- A finger pull for three small drawers and one loose bay lid in a writing box.
- Datum: the face on which it stands.
- Mounting: wood 6 mm thick, with a 3 mm hole right through; nothing may stick out behind.
- Room in front: 8 mm on the drawers, where a cover panel closes over them. The lid has slightly more.
- Load: a light pull between two fingertips, with no slipping off.
- Seen close up, next to polished brass fittings.
- 480 a year, four to a box.

With only 8 mm of room, the knob stands 7 mm high, and fingertips need something to hook behind. The head is 7 mm across on a neck of 3.4 mm, so there is a lip of 1.8 mm all round with 3 mm of space beneath it.

A foot 5 mm across and 1 mm thick covers the edge of the hole and stops the knob at the right depth. The spigot is 2.9 mm in diameter, for 0.05 mm of glue all round, and 6 mm long, so that it ends level with the back of the wood.

The front edge of the head is bevelled from 7 to 5 mm across, which takes off the sharp corner.

Every surface is round about one axis, so it is turned from free-cutting brass bar, then tumbled and polished to match the other fittings.

The part in CadQuery (millimetres):

```python
"""Knob."""

import cadquery as cq

GLUE = 0.05
SPIGOT_D, SPIGOT_L = 3, 6
KNOB_NECK, KNOB_HEAD = [(2.5, 0), (2.5, 1), (1.7, 1), (1.7, 4)], [(3.5, 4), (3.5, 6), (2.5, 7)]  # radius, height


def turned(*points):
    """A round piece from its (radius, z) outline."""
    return (
        cq.Workplane("XZ")
        .polyline([(0, points[0][1]), *points, (0, points[-1][1])])
        .close()
        .revolve(360, (0, 0), (0, 1))
    )


r = SPIGOT_D / 2 - GLUE

result = turned((r, -SPIGOT_L), (r, 0), *KNOB_NECK, *KNOB_HEAD)
```
